- Moves the upper plate of a microscope's round stage 37 mm fore and aft when a side knob is turned, at about 13 mm a turn.
- Datum: the inner face of a bearing block on the plate. The block has a 3.5 mm bore, 11 mm long.
- Inward of the datum, a brass rack of module 0.3 (20 degrees), 3.5 mm wide, has its middle at 3.8 mm and its pitch line 2.1 mm below the bore's axis. The plate leaves a round pocket of 5.2 mm, 6.5 mm deep.
- On the block's outer face sit a wave washer (0.6 mm fitted, 35 N) and a 0.6 mm retaining clip for a 2.3 mm groove.
- The knob has a 2.8 mm bore, 8.5 mm deep. Its face stands 23.5 mm outward of the datum, 3 mm clear of the stage rim.
- Knob torque is 30 N mm.
- Immersion oil and 70% ethanol reach it.
- 300 a year.

The rack's pitch line fixes a 4.2 mm pitch circle, so module 0.3 gives 14 teeth. One turn moves the plate π x 4.2 = 13.2 mm, and the full 37 mm takes 2.8 turns.

The part is alloy steel, turned, hobbed and nickel plated. Each tooth meets the rack up to three times in a full stroke, so the pinion takes the harder metal.

- The teeth are 6 mm long and cover the whole rack. Their 4.8 mm tips clear the pocket by 0.2 mm all round.
- The 3.46 mm journal practically equals the 3.45 mm root circle, so the hob runs out along it without leaving a step.
- Everything outward of the teeth passes the 3.5 mm bore, so the shaft goes in from inside. The ends of the teeth then bear on the block against the washer's pull.
- The clip groove is the weakest section. It sees 16 x 30 / (π x 2.3³) = 13 MPa in torsion, which is little for this steel.
- The stem ends in a knurled seat of 2.82 mm, 7 mm long, on which the knob is pressed.

CAD program (CadQuery, mm):

```python
"""Stage pinion."""

from math import acos, cos, degrees, pi, radians, sin, tan
import cadquery as cq

PLAY = 0.04
WAVE_GAP = 0.6
CLIP_T, CLIP_GROOVE = 0.6, 0.7  # DIN 6799
WING_X = -38
STAGE_MODULE = 0.3
STAGE_TEETH = 14
STAGE_FACE = 6
STAGE_SHAFT = 3.5
STAGE_PINION = (WING_X, -11, 5.6)
BLOCK_L = 11
KNOB_SEAT_D = 2.8
KNOB_SEAT_L = 7
PLATE_KNOB_X = -61.5
STEM_D = 3.2


def polar(r, angle):
    return r * cos(radians(angle)), r * sin(radians(angle))


def turned(*corners):
    """Revolves corners (r, z) about the z axis."""
    return cq.Workplane("XZ").polyline(corners).close().revolve(360, (0, 0), (0, 1))


def involute(module, teeth):
    pitch_r = module * teeth / 2
    base, tip, root = pitch_r * cos(radians(20)), pitch_r + module, pitch_r - 1.25 * module
    middle = (base + tip) / 2
    roll = lambda r: tan(acos(base / r)) - acos(base / r)
    half = lambda r: degrees((pi / 2 - 0.1) / teeth + roll(pitch_r) - roll(max(r, base)))
    sketch = cq.Workplane("XY").moveTo(*polar(root, -half(root)))
    for a in (360 * k / teeth for k in range(teeth)):
        sketch = (
            sketch.lineTo(*polar(base, a - half(base)))
            .threePointArc(polar(middle, a - half(middle)), polar(tip, a - half(tip)))
            .threePointArc(polar(tip, a), polar(tip, a + half(tip)))
            .threePointArc(polar(middle, a + half(middle)), polar(base, a + half(base)))
            .lineTo(*polar(root, a + half(root)))
            .threePointArc(polar(root, a + 180 / teeth), polar(root, a + 360 / teeth - half(root)))
        )
    return sketch.close()


def clip_groove(r, wall, way, groove_d):
    """Corners of the groove for an E-clip; its load is borne by the wall above (1) or below (-1) it."""
    low, high = sorted((wall, wall - way * CLIP_GROOVE))
    return [(r, low), (groove_d / 2, low), (groove_d / 2, high), (r, high)]


def knob_seat(r, shoulder, way, d=KNOB_SEAT_D, length=KNOB_SEAT_L):
    """Corners of the knurled end on which a knob is pressed."""
    seat, end = d / 2 + 0.01, shoulder + way * length
    return [(r, shoulder), (seat, shoulder), (seat, end - way * 0.5), (seat - 0.2, end), (0, end)][::way]


r = (STAGE_SHAFT - PLAY) / 2
pinion = turned(
    (0, 0), (r, 0), *clip_groove(r, BLOCK_L + WAVE_GAP + CLIP_T, 1, 2.3), (r, BLOCK_L + 3.5), (STEM_D / 2, BLOCK_L + 4.5),
    *knob_seat(STEM_D / 2, STAGE_PINION[0] - PLATE_KNOB_X, 1),
)
pinion = pinion.union(involute(STAGE_MODULE, STAGE_TEETH).extrude(-STAGE_FACE))

result = pinion
```
